At each shoulder of a serving robot a white drum appears between the two cheeks of a blue yoke and runs down into the arm. The drum is split into a front and a rear half. Design the half that serves in front on the left and behind on the right.

From the shoulder's centre:
- a 30 mm square beam runs through sideways and ends 27 mm outboard. Its front and rear faces have M4 threads 30 mm inboard and 20 mm outboard;
- the cheeks' inner faces are 39.5 mm to front and rear. Inside their rims they are hollow, 8 mm deeper, except round the yoke's own screws;
- inboard, the drum enters the yoke's hollow root: end wall at 47.5 mm, 105 mm high inside;
- the upper arm, 75 mm across, starts 96 mm below. Its 22 mm steel tube comes up to the beam, and a lead passes under the beam.

The yoke is held by an M4 screw at the inboard thread, through this part, and by a 4.2 mm tapping screw into it on the centre line. The tray's load stays in the steel tube and the beam, which is aluminium. 400 a year.

This half is a cover, but two sets of screws clamp through it, so it needs solid points inside a thin shell. Moulded ABS with a 2.5 mm wall gives both.

The drum has a radius of 55 mm and is cut flat 46.9 mm inboard, which leaves 0.6 mm to the yoke's root. Its face is 39.45 mm from the seam, just inside the cheek. A half-round stub of 37.5 mm radius runs down 96 mm to meet the arm flush. It is open below for tube and lead.

Two hollow pillars reach from the face to the beam. The outboard one takes the drum's own M4 screw, so the drum stays on when the yoke is removed, and the screw's head, 3.1 mm high, stands in the cheek's hollow; the inboard one takes the screw that holds the yoke too. Without them, tightening would dish the face. A 12 mm deep boss on the centre line has a 3.3 mm pilot for the tapping screw. A notch inboard passes beam and lead. The drum's round wall has 1° of draft.

CAD program (build123d, mm):

```python
"""Barrel A. Two pillars stand on the shoulder beam: one for its own screw, one for the screw that holds the yoke too.
From the shoulder's centre, x points outboard, y up, and z from the seam to the cheek."""

import math
from build123d import *

CLEAR = {3: 3.4, 4: 4.5, 5: 5.5, 6: 6.6, 8: 9}  # clearance holes, ISO 273 medium
DRAFT, CORE_DRAFT, SHUT_OFF = 1, 0.6, 3  # of the mouldings: on walls, in bores and on ribs, on notches
SHOULDER_Z = 1208
YOKE_R = 55
YOKE_DEPTH = 100
YOKE_ROOT = -50
CHEEK = 10.5
CHEEK_SCREW, BARREL_SCREW, BARREL_BOSS, TAPPING_PILOT = -30, 20, 12, 3.3  # both screws, along the beam from the shoulder's axis; the boss's depth; the pilot's diameter
ARM_R, ARM_WALL, SLEEVE_TOP = 37.5, 2.5, 1112
BEAM_W = 30
BEAM_H = 30


def at(point, way):
    """A place whose z axis points that way."""
    return Plane(point, z_dir=way).location


def tan(degrees):
    return math.tan(math.radians(degrees))


FRONT = (0, -1, 0)  # in this part's axes, down the arm
ON = (Align.CENTER, Align.CENTER, Align.MIN)


def drafted(corner, opposite, height, draft):
    """A block on z = 0 that narrows upward."""
    with BuildPart(mode=Mode.PRIVATE) as block:
        with BuildSketch(Plane.XY.offset(-1)):
            with Locations(corner):
                Rectangle(opposite[0] - corner[0], opposite[1] - corner[1], align=(Align.MIN, Align.MIN))
        extrude(amount=height + 1, taper=draft)
    return block.part


def beam_notch():
    """Passes the shoulder beam, and the leads under it."""
    return drafted((-150, -BEAM_H / 2 - 14), (YOKE_ROOT + 15, BEAM_H / 2 + 1.2), BEAM_W / 2 + 0.4, SHUT_OFF)


def barrel_body(inset=0.0, run_on=0.0):
    """Half of the white drum between the cheeks, with the top of the upper arm; solid."""
    stub = SHOULDER_Z - SLEEVE_TOP + run_on
    with BuildPart() as body:
        with BuildSketch():
            Circle(YOKE_R - inset)
            split(bisect_by=Plane.YZ.offset(YOKE_ROOT + ARM_WALL + 0.6 + inset))
        extrude(amount=YOKE_DEPTH / 2 - CHEEK - 0.05 - inset, taper=DRAFT)
        with Locations(at((0, 0, 0), FRONT)):
            Cylinder(ARM_R - inset, stub, align=ON)
        split(bisect_by=Plane.XY)
        split(bisect_by=Plane((0, -stub, 0), z_dir=(0, 1, -tan(CORE_DRAFT))))
    return body.part


face, foot = YOKE_DEPTH / 2 - CHEEK, BEAM_W / 2 + 0.05
with BuildPart() as barrel:
    add(barrel_body())
    add([barrel_body(ARM_WALL, 5), beam_notch()], mode=Mode.SUBTRACT)
    with Locations((CHEEK_SCREW, 0, foot), (BARREL_SCREW, 0, foot)):
        Cone(4.1, 4.4, face - foot - 1, align=ON)
        Cone(CLEAR[4] / 2 + 0.3, CLEAR[4] / 2 + 0.3 - 30 * tan(CORE_DRAFT), 30, align=ON, mode=Mode.SUBTRACT)
    with Locations((0, 0, face - BARREL_BOSS)):
        Cone(4.1, 4.3, BARREL_BOSS - 1, align=ON)
        Cylinder(TAPPING_PILOT / 2, BARREL_BOSS, align=ON, mode=Mode.SUBTRACT)

result = barrel.part
```
